- The moving plate of a spring-applied brake: springs push it onto a friction disc, and a magnet pulls it off.
- Datum: the face on the disc, and the shaft axis.
- Disc: rubs between 33 and 38.5 mm diameter.
- Magnet: poles from 14.6 to 26 mm and from 37.5 to 49 mm diameter, 0.2 mm from the plate when the brake is shut, 0.3 mm when worn. Flux is about 0.38 mWb.
- Six springs, 149 N together, press at 21.5 mm radius.
- Three fixed 4.5 mm posts at 22 mm radius, at 30, 150 and 270°, take up to 1.2 N·m from the plate.
- Two 0.8 mm wires pass at 90°, at 23.5 mm radius.
- A 14 mm shaft turns inside; the room around is 50.2 mm across.
- Dry, dusty, about 100 °C. 30,000 a year.

The plate must carry flux, rub, and slide 0.2 mm without tilting. Soft DC01 steel does the first two, and a compound die cuts the whole outline in one stroke.

Flux sets the thickness. Where it leaves the inner pole, at 13 mm radius, 2.8 mm of steel gives 2π × 13 × 2.8 = 229 mm², hence about 1.7 T. A much thinner plate would saturate and lose pull.

The outside matches the 49 mm pole. Three open forks, 4.6 mm wide, slide on the posts with 0.1 mm of play. Each takes 1.2 / (3 × 0.022) = 18 N, little for its edge. A groove 5 mm wide with its floor at 22.7 mm lets the wires pass, and the 15 mm bore clears the shaft.

Both faces are ground flat, since the working gap is only 0.2 mm. A dry phosphate coat protects them.

CAD program (CadQuery, mm):

```python
"""Armature."""

import cadquery as cq

YOKE_D = 49
ARMATURE_T = 2.8
ARMATURE_BORE = 15
SPACER_R = 22
SPACER_D = 4.5
FORK_PLAY = 0.1
LEAD_GROOVE_W = 5
LEAD_GROOVE_FLOOR = 22.7


def yoke(t):
    """Round, with a groove in which the coil's leads lie below the rim."""
    groove = (
        cq.Workplane("XY")
        .box(LEAD_GROOVE_W, LEAD_GROOVE_W, t, centered=(True, False, False))
        .edges("|Z")
        .fillet(0.4)
        .translate((0, LEAD_GROOVE_FLOOR, 0))
    )
    return cq.Workplane("XY").circle(YOKE_D / 2).extrude(t).cut(groove)


# forks that slide on the spacers and take the torque
fork_w = SPACER_D + FORK_PLAY
forks = (
    cq.Workplane("XY")
    .polarArray(1.2 * SPACER_R, 30, 360, 3)
    .slot2D(0.4 * SPACER_R + fork_w, fork_w)
    .extrude(ARMATURE_T)
)

bore = cq.Workplane("XY").circle(ARMATURE_BORE / 2).extrude(ARMATURE_T)

result = yoke(ARMATURE_T).cut(forks).cut(bore)
```
